A row of sliding carriers is kept evenly spaced by scissor links. Design the link that closes the upper layer at each end of the row.

It turns on a carrier stem of 3.98 mm and on a rivet shoulder of 2.48 mm, whose axes are 8.5 mm apart. Play at either pivot should be about 0.02 mm, because it adds up along the row. Between the link below and the retaining clip above there is 1.0 mm of height. With the row closed, the edge of the next link in this layer comes within 4.3 mm of this one's centreline.

The link swings about 25° as the row opens and carries up to 10 N along its length. The pivots are greased. The yearly need is 8,000.

Accurate holes matter here far more than strength. A flat stamping in stainless 304 gives both holes from one tool, so their 8.5 mm spacing repeats from piece to piece.

The holes are reamed to 4.0 and 2.5 mm, which leaves the 0.02 mm of play asked for. I use 0.8 mm strip: it leaves 0.2 mm of the available height free, so the link cannot bind between its neighbours.

The outline is a plain slot shape, 6.6 mm wide and 15.1 mm long. Half the width is 3.3 mm, which stays 1 mm clear of the next link when the row is closed. The rim beside the large hole is 1.3 mm. There the 10 N load gives 10/(2 × 1.3 × 0.8) = 4.8 MPa. Tumbling takes off the burrs that would scrape the link below.

The part in CadQuery (millimetres):

```python
"""Upper end link."""

import cadquery as cq

STEM = 4
ARM = 8.5
LINK_W = 6.6
LINK_T = 0.8
RIVET_HOLE = 2.5
RIVET_TAIL = 1.7


def link_holes(ends, upper):
    """Diameter and place of each hole: upper links turn on the rivets' shoulders, lower ones hold their tails."""
    return [(STEM, 0), *((RIVET_HOLE if upper else RIVET_TAIL, ARM * end) for end in (1, -1)[:ends])]


def make_link(ends, upper):
    link = (
        cq.Workplane("XY")
        .center(0, ARM * (2 - ends) / 2)
        .slot2D(ARM * ends + LINK_W, LINK_W, 90)
        .extrude(LINK_T)
    )
    for d, y in link_holes(ends, upper):
        link = link.faces(">Z").workplane(origin=(0, y, 0)).hole(d)
    return link


upper_end = make_link(1, True)

result = upper_end
```
